The shank of our exoskeleton pushes on the wearer's calf through this part. It must let the leg in from the side and stay stiff when strapped. Quantity: 60 a year.

Take the middle of the side next to the link as datum. Two saddles stand 35 mm above and below it. Each is 38 mm wide round the limb, hollowed to a radius of 70 mm, and has one M5 screw through its middle. Two straps, 25 mm wide, run round the leg 52 mm above and below the datum; each strap end is held by two 4 mm rivets, at 28° and 45° round from the link. A 6 mm pad lines the inside.

The drive's peak torque presses the calf fore or aft with 350 N, and sideways loads reach 175 N. Sweat and disinfectant get on it.

Stiffness at low mass in a simple curve suits sheet: 2 mm 7075-T6, laser-cut flat with all its holes, then rolled to the saddles' 70 mm outside radius and painted against sweat.

It wraps 156°, less than half a turn, so the calf goes in without spreading it. The height is 150 mm, which leaves metal beyond both straps.

The worst section is beside the saddles. If the straps helped nothing, 350 N on a 66 mm lever would give 23 Nm, and on 150 × 2² / 6 = 100 mm³ that is 230 MPa, less than half the alloy's yield.

From each free edge a round-ended notch, 62 mm high, reaches in to 44° from the link. It leaves two fingers of 44 mm, one under each strap, so each can follow its own strap. Corners of 14 mm keep the fingers' outer edges off the leg. The four corners where the notches meet the free edges could scratch a leg or a hand if left square, so they are rounded to 8 mm, for which the notch's last 10 mm of straight edge has room.

The model, in FreeCAD:

```python
"""Shin shell. The origin is on the axis of the curve; X points to the link and meets the brief's datum at 70, and Z runs up the limb."""

import math
import FreeCAD as App
import Part
from FreeCAD import Vector

SIDES = (1, -1)
CLEAR = {3: 3.4, 4: 4.5, 5: 5.5, 6: 6.6}
CUFF_SCREWS = [(128, 0), (198, 0)]
CUFF_X = (CUFF_SCREWS[0][0] + CUFF_SCREWS[1][0]) / 2
SHIN_CUFF = dict(r=70, t=2, h=150, tip=150, wrap=78, straps=(-52, 52), w=25, buckle=150, tails=(60, 160))
NOTCH_W = 62
NOTCH_AT = 44
RIVET_AT = (28, 45)
RIVET_HOLE = 4.2


def polar(r, angle):
    return r * math.cos(math.radians(angle)), r * math.sin(math.radians(angle))


def sector(r0, r1, a0, a1, z0, z1):
    """A piece of tube about Z, from angle a0 to a1."""
    corners = [Vector(r0, 0, z0), Vector(r0, 0, z1), Vector(r1, 0, z1), Vector(r1, 0, z0), Vector(r0, 0, z0)]
    section = Part.Face(Part.makePolygon(corners)).rotated(Vector(0, 0, 0), Vector(0, 0, 1), a0)
    return section.revolve(Vector(0, 0, 0), Vector(0, 0, 1), a1 - a0)


def rolled(flat, inner_r, thickness):
    """A blank rolled about Z: its X runs round the middle of the wall, its Y along the axis, and its cut edges stay radial."""
    mid, box = inner_r + thickness / 2, Part.Compound(flat[0]).BoundBox
    steps = [i / 16 for i in range(17)]

    def laid(edge, r):
        def spot(t):
            p = edge.Curve.value(edge.FirstParameter + t * (edge.LastParameter - edge.FirstParameter))
            return Vector(*polar(r, math.degrees(p.x / mid)), p.y)

        if not isinstance(edge.Curve, Part.Line):
            closed = edge.isClosed()
            curve = Part.BSplineCurve()
            curve.interpolate(Points=[spot(t) for t in (steps[:-1] if closed else steps)], PeriodicFlag=closed, Parameters=steps)
            return curve.toShape()
        if edge.BoundBox.XLength < edge.BoundBox.YLength:
            return Part.makeLine(spot(0), spot(1))
        return Part.Arc(spot(0), spot(0.5), spot(1)).toShape()

    wall = sector(inner_r, inner_r + thickness, math.degrees(box.XMin / mid) - 3, math.degrees(box.XMax / mid) + 3, box.YMin - 2, box.YMax + 2)
    for loop in flat:
        knife = Part.Compound([Part.makeRuledSurface(laid(e, inner_r - 1), laid(e, inner_r + thickness + 1)) for e in loop])
        knife.sewShape()
        pieces, _ = wall.generalFuse([knife])
        wall = max(pieces.Solids, key=lambda piece: piece.Volume)
    return wall


def around(radius, angle):
    return radius * math.radians(angle)


def cuff_screws():
    return [(0, x - CUFF_X) for x, _ in CUFF_SCREWS]


def shell_flat(cuff):
    """The edges of the flat blank, loop by loop: the outline first, then the holes."""
    mid = cuff["r"] - cuff["t"] / 2
    end = around(mid, cuff["wrap"])
    top = cuff["tip"] / 2
    notch_x, notch_y = around(mid, NOTCH_AT) + NOTCH_W / 2, NOTCH_W / 2
    corner_r, notch_r = 14, 8
    diagonal = math.sqrt(0.5)

    def line(a, b):
        return Part.makeLine(Vector(*a, 0), Vector(*b, 0))

    def arc(a, b, c):
        return Part.Arc(Vector(*a, 0), Vector(*b, 0), Vector(*c, 0)).toShape()

    outline = [line((-end + corner_r, v * top), (end - corner_r, v * top)) for v in SIDES]
    for u in SIDES:
        outline.append(arc((u * notch_x, -notch_y), (u * (notch_x - notch_y), 0), (u * notch_x, notch_y)))
        for v in SIDES:
            outline.append(line((u * notch_x, v * notch_y), (u * (end - notch_r), v * notch_y)))
            # no square corner where the notch meets the free edge
            outline.append(arc(
                (u * (end - notch_r), v * notch_y),
                (u * (end - notch_r + notch_r * diagonal), v * (notch_y + notch_r - notch_r * diagonal)),
                (u * end, v * (notch_y + notch_r)),
            ))
            outline.append(line((u * end, v * (notch_y + notch_r)), (u * end, v * (top - corner_r))))
            outline.append(arc(
                (u * end, v * (top - corner_r)),
                (u * (end - corner_r + corner_r * diagonal), v * (top - corner_r + corner_r * diagonal)),
                (u * (end - corner_r), v * top),
            ))

    rivets = [(side * around(mid, a), v) for side in SIDES for a in RIVET_AT for v in cuff["straps"]]
    holes = [
        [Part.makeCircle(d / 2, Vector(x, y, 0))]
        for d, spots in ((CLEAR[5], cuff_screws()), (RIVET_HOLE, rivets))
        for x, y in spots
    ]
    return [outline] + holes


flat = shell_flat(SHIN_CUFF)
inner_r = SHIN_CUFF["r"] - SHIN_CUFF["t"]
thickness = SHIN_CUFF["t"]

result = rolled(flat, inner_r, thickness)
Part.show(result)
```
